If its controller fails, a robot's turret must be stopped before it tears its cables. A hard steel pin, 25 mm across, hangs from the turret; this part stands on the fixed base and meets it. Heights are from the base's foot, x points forward from the turret's axis.

- The pin's centre runs at 142 mm radius. It hangs from the turret's deck at z = 311 down to z = 294.
- Stop it at 171.5° from straight ahead, in both directions.
- One overrun brings 950 J. The part may be spoiled by it, the castings may not.
- The base offers a flat step at z = 210, behind x = -126, with two M16 threads at x = -142, y = ±50.
- A drum of 125 mm radius turns with the turret from z = 256 to 311.
- Carry a zero mark, visible from behind, close under the deck.
- 1,500 a year, plus spares.

The pin's two end positions leave only 17 mm between its flanks: 2 x (142 x sin 8.5° - 12.5). So the stop is a narrow horn on a wide foot, and it should bend rather than break. S355 does that.

I plasma-cut the profile from 30 mm plate, mill the sole and drill the feet. The plate stands from x = -157 to -127, 2 mm clear of the drum. The horn ends at z = 309, 2 mm under the deck, and overlaps the pin by 15 mm.

The horn is 26 mm wide at its root and tapers to 17. Its plastic modulus is 30 x 26²/4 = 5,070 mm³. At a flow stress near 415 MPa that is 2,100 N m, or 39 kN at the pin's lower edge, 54 mm up. Absorbing 950 J then takes 24 to 26 mm of bending, still to be tested. R5 in the root corners keeps a crack from starting there. Two M16 screws through the 30 mm feet make it quick to replace.

CAD program (CadQuery, mm):

```python
"""J1 stop block."""

import math
import cadquery as cq

CLEAR = {3: 3.4, 4: 4.5, 5: 5.5, 6: 6.6, 8: 9, 10: 11, 12: 13.5, 16: 18}  # ISO 273 medium, but for M16, which has 17.5 there

LIMITS = {"J1": (-170, 170), "J2": (-100, 160), "J3": (-85, 200), "J4": (-200, 200), "J5": (-180, 180), "J6": (-450, 450)}
OVERRUN = 1.5  # degrees from a limit of J1 or J3 to its mechanical stop
J1_DOG = (25, 55, 38)
DECK_Z = 311
J1_STOP_R, STOP_BLOCK_X, STOP_BLOCK_HALF, STOP_SEAT_Z, STOP_FOOT_Z, HORN_ROOT, HORN_R = 142, (-157, -127), 70, 210, 240, 26, 5
STOP_BLOCK_HOLES = [(-J1_STOP_R, -50), (-J1_STOP_R, 50)]


def zero_mark(place):
    """Each joint has a dimple on both links. In line, they give its zero to well within one turn of the motor, and the encoder gives the rest."""
    return cq.Workplane("YZ", origin=place).circle(2 / 2).extrude(1)


DOG_END = DECK_Z - J1_DOG[1] + J1_DOG[2]
HORN_HALF = round(J1_STOP_R * math.sin(math.radians(LIMITS["J1"][1] + OVERRUN)) - J1_DOG[0] / 2, 1)
STOP_BLOCK_SIDE = [(STOP_BLOCK_HALF, STOP_SEAT_Z), (STOP_BLOCK_HALF, STOP_FOOT_Z), (HORN_ROOT / 2, STOP_FOOT_Z), (HORN_HALF, DOG_END - 3), (HORN_HALF, DECK_Z - 2)]
STOP_BLOCK = STOP_BLOCK_SIDE + [(-y, z) for y, z in STOP_BLOCK_SIDE[::-1]]

screw_holes = (
    cq.Workplane("XY", origin=(0, 0, STOP_SEAT_Z))
    .pushPoints(STOP_BLOCK_HOLES)
    .circle(CLEAR[16] / 2)
    .extrude(STOP_FOOT_Z - STOP_SEAT_Z)
)

block = (
    cq.Workplane("YZ", origin=(STOP_BLOCK_X[0], 0, 0))
    .polyline(STOP_BLOCK)
    .close()
    .extrude(STOP_BLOCK_X[1] - STOP_BLOCK_X[0])
    .edges("|X and (not <Z)")
    .fillet(HORN_R)
    .cut(screw_holes)
    .cut(zero_mark((STOP_BLOCK_X[0], 0, DECK_Z - 6)))
)

result = block
```
